Everything that moves in a rack console, from keyboard to folding screen, rides on this piece. Stowed, measure from the front of the unit's rack ears (here called the rack's face), the unit's underside and the centre line. Ball slides bear 194.65 mm out, with M4 threads 21.5 mm up, 47, 220 and 423 mm back. A lid 384.3 mm wide closes down between the sides; fixed frame lips begin 205.5 mm out, and the unit is 43 mm high. Each lid hinge takes three M4 screws from below, 164 and 174 mm out at 348 mm and 174 mm out at 403 mm, and two ties to the side, 14 mm up at 360 and 409 mm; it passes on 3.5 N m. A cable arm pivots 150 mm left, 447 mm back, 18.65 mm up, on a shoulder 5.5 mm thick and 1.6 mm long. The deck on top reaches 23 mm past the rack's face, where people lean with 100 N. Eleven 3 mm screws from below hold the deck and its control panel: 170 mm left, 20 mm right and 170 mm right, each at 45 and 330.5 mm; 177 mm out at 241 and 316 mm; and one on the centre line at 316 mm. A cover lies over the rear, 41.8 mm up. It takes M3 screws 186 mm out at 424 mm, a pillar on the centre line at 381 mm, and a post on each hinge, whose stud reaches into the floor 153.5 mm out at 348 mm. M3 standoffs carry a circuit board, 109 mm right at 6 mm and 166 mm right at 12 mm, and a cable clamp, 138 mm left at 412 mm. An M4 earth stud, 110 mm right at 390 mm, bonds the drawer on bare metal. Indoor use, 2,000 a year.

A folded tray suits this: 1.5 mm galvanised steel, turret-punched, folded and powder coated. Mask the earth stud's seat, which needs bare metal, and the cable arm's finger: 0.06 mm of powder on each face would use up the 0.1 mm of play on its shoulder. The floor lies 0.3 mm above the unit's underside.

The sides stand against the slides, so their inner faces are 193.15 mm out. That leaves the lid 1 mm a side, too little for a screw head, so the M4 slide screws are countersunk. At the top each side turns outward to 204 mm; this rail covers most of the slide and stiffens the side, and stays 1.5 mm clear of the frame's lips.

Ahead of the sides the floor runs on to 17 mm before the rack's face, to carry the deck's front. With 100 N on the deck's edge, 46.5 mm ahead of the sides, a floor 380 mm wide sees 4.65 N m / 143 mm³ = 33 MPa lengthwise. But only the sides hold the floor, 386 mm apart, so a load in the middle bends it more across. Taken as a strip 130 mm wide, held firmly at both ends, it sees 100 N × 386 mm / 8 = 4.8 N m, and 4.8 N m / 49 mm³ = 99 MPa. This steel yields at 140 MPa or more. The sides' firm hold is assumed: if they tilt freely, the strip sees twice as much, 198 MPa, which can bend it for good. The deck's help is left out. So lean 100 N on the middle of the first drawer's front edge, and see that the floor springs back, before the rest are made.

The hinges' side ties get clinch holes of 7.1 mm. The rear wall has a finger folded out for the cable arm, in a notch that lets the harness through.

The model, in CadQuery:

```python
"""Drawer pan."""

import cadquery as cq

T_ARM = 3
T = 1.5
T_LID = 1.2
CLEAR_3, CLEAR_4, CLINCH_D, CLINCH_4 = 3.4, 4.5, 4.2, 7.1
SINK_3, SINK_4 = 5, 6.5  # small countersunk heads
COLLAR_H = 1.3
LCD_W, SPACER, PAD_T, WASHER_T, CHEEK_POST_L, LID_PLAY = 358.5, 9, 1.25, 0.8, 10, 0.25
ARM_OUT = LCD_W / 2 + SPACER + PAD_T - LID_PLAY
BRACKET_X = ARM_OUT - T_ARM - 2 * WASHER_T
SLIDE_X = BRACKET_X + CHEEK_POST_L
H = 43
MID = H / 2
PAN_BOND = (110, 390)
SLIDE_Y = 23.5
WALL_SCREWS_Y = (47, 220, 423)
ARM_X = -150
ARM_Y = 447
ARM_W = 18
ARM_Z = 14
ARM_LIFT = 0.05
PIVOT_D = 5.5
NOTCH_W = 22
CLAMP_REACH = 12
PAN_CLAMP = (ARM_X + CLAMP_REACH, 412)
ARM_STEP = T + ARM_LIFT
PAN_Z, PAN_END, PAN_X, WALL_END = 0.3, 433, 204, 371
FLOOR_Z, UNDER_Z = PAN_Z + T, H - T_LID
DECK_SCREWS = [(x, y) for x in (-170, 20, 170) for y in (45, 330.5)]
PANEL_SCREWS = [(x, y) for x in (-177, 177) for y in (241, 316)] + [(0, 316)]
HOOD_SCREW = (153.5, 348)
FOOT_SCREWS = [(164, 348), (174, 348), (174, 403)]
CHEEK_POSTS = [(360, 14), (409, 14)]  # y, z: they tie the hinge brackets to the pan's walls
PILLAR_AT, BAY_SCREWS = (0, 381), [(-186, 424), (186, 424)]
FRONT_SCREWS = [(109, 6), (166, 12)]
DEPTH = 2.1  # drilling depth, through one sheet


def fold(axis, span, skin, t):
    """A bent strip along an axis. skin: the corners of one face in section; the metal lies to its left."""
    points = [cq.Vector(x, y, 0) for x, y in skin]
    ways = [(b - a).normalized() for a, b in zip(points, points[1:])]
    left = [cq.Vector(-w.y, w.x, 0) for w in ways]
    other = [
        p + (a + b) * (t / (1 + a.dot(b)))
        for p, a, b in zip(points, left[:1] + left, left + left[-1:])
    ]
    outline = [(p.x, p.y) for p in points + other[::-1] + points[:1]]
    section = cq.Sketch().polygon(outline)
    for k in range(1, len(points) - 1):
        outer, inner = points[k], other[k]
        if ways[k - 1].cross(ways[k]).z < 0:
            outer, inner = inner, outer
        for corner, radius in ((inner, t), (outer, 2 * t)):
            nearest = cq.selectors.NearestToPointSelector(corner.toTuple())
            section = section.reset().vertices(nearest).fillet(radius)
    section = section.reset()

    length = span[1] - span[0]
    if axis == "x":
        return cq.Workplane("YZ", origin=(span[0], 0, 0)).placeSketch(section).extrude(length)
    return cq.Workplane("XZ", origin=(0, span[0], 0)).placeSketch(section).extrude(-length)


def level(z):
    return cq.Workplane("XY", origin=(0, 0, z))


def from_below(spots):
    """Floor positions on the underside plane, where y is reversed."""
    return [(x, -y) for x, y in spots]


underside = cq.Workplane(cq.Plane(origin=(0, 0, PAN_Z), xDir=(1, 0, 0), normal=(0, 0, -1)))
# local x runs up the wall, local y along it
wall_inside = cq.Workplane(cq.Plane(origin=(SLIDE_X - T, 0, 0), xDir=(0, 0, 1), normal=(-1, 0, 0)))
wall_outside = cq.Workplane("YZ", origin=(SLIDE_X, 0, 0))

# one half: floor, side wall and rear wall
pan = fold(
    "y", (SLIDE_Y, WALL_END), [(0, PAN_Z), (SLIDE_X, PAN_Z), (SLIDE_X, H - T), (PAN_X, H - T)], T
)
pan = pan.union(
    fold("y", (WALL_END, PAN_END - 4), [(0, PAN_Z), (SLIDE_X, PAN_Z), (SLIDE_X, UNDER_Z)], T)
)
pan = pan.cut(
    cq.Workplane(origin=(190, WALL_END, H - 4)).box(PAN_X - 190, 2, 4, centered=False)
)
pan = pan.union(
    level(PAN_Z)
    .polyline([(0, -17), (70, -17), (190, -5), (190, SLIDE_Y), (0, SLIDE_Y)])
    .close()
    .extrude(T)
)
pan = pan.union(
    fold(
        "x",
        (0, 191),
        [(PAN_END - 4, PAN_Z), (PAN_END, PAN_Z), (PAN_END, UNDER_Z), (PAN_END - 15, UNDER_Z)],
        T,
    )
)
pan = (
    pan.copyWorkplane(wall_inside)
    .pushPoints([(MID, y) for y in WALL_SCREWS_Y])
    .cskHole(CLEAR_4, SINK_4, 90, DEPTH)
    .copyWorkplane(wall_outside)
    .pushPoints(CHEEK_POSTS)
    .hole(CLINCH_4, DEPTH)
    .copyWorkplane(underside)
    .pushPoints(from_below(FOOT_SCREWS))
    .cskHole(CLEAR_4, SINK_4, 90, DEPTH)
    .copyWorkplane(level(FLOOR_Z))
    .pushPoints([HOOD_SCREW])
    .hole(CLEAR_3, DEPTH)  # room for the stud of the rear cover's post, which stands on the hinge
)
pan = pan.mirror("YZ", union=True)

# a finger of the rear wall, folded out to carry the cable arm; the harness passes above it
arm_top = ARM_Z + 3 * ARM_STEP
pan = pan.cut(
    cq.Workplane(origin=(ARM_X - NOTCH_W / 2, PAN_END - 20, FLOOR_Z + 4)).box(
        NOTCH_W, 22, H - FLOOR_Z - 4, centered=False
    )
)
pan = pan.union(
    fold(
        "x",
        (ARM_X - ARM_W / 2, ARM_X + ARM_W / 2),
        [(ARM_Y + 8, arm_top), (PAN_END - T, arm_top), (PAN_END - T, FLOOR_Z + 4)],
        T,
    )
)
pan = pan.copyWorkplane(level(arm_top)).pushPoints([(ARM_X, ARM_Y)]).hole(PIVOT_D + 0.3, DEPTH)

# collars drawn out of the sheet and tapped M3
pan = pan.union(
    level(UNDER_Z - T).pushPoints(BAY_SCREWS).circle((3 + T) / 2).extrude(-COLLAR_H)
)
pan = pan.copyWorkplane(level(UNDER_Z)).pushPoints(BAY_SCREWS).hole(3, T + DEPTH)

# floor holes
pan = (
    pan.copyWorkplane(underside)
    .pushPoints(from_below(DECK_SCREWS + PANEL_SCREWS + [PILLAR_AT]))
    .cskHole(CLEAR_3, SINK_3, 90, DEPTH)
    .copyWorkplane(level(FLOOR_Z))
    .pushPoints(FRONT_SCREWS + [PAN_CLAMP])
    .hole(CLINCH_D, DEPTH)
    .copyWorkplane(level(FLOOR_Z))
    .pushPoints([PAN_BOND])
    .hole(4, DEPTH)
)

result = pan
```
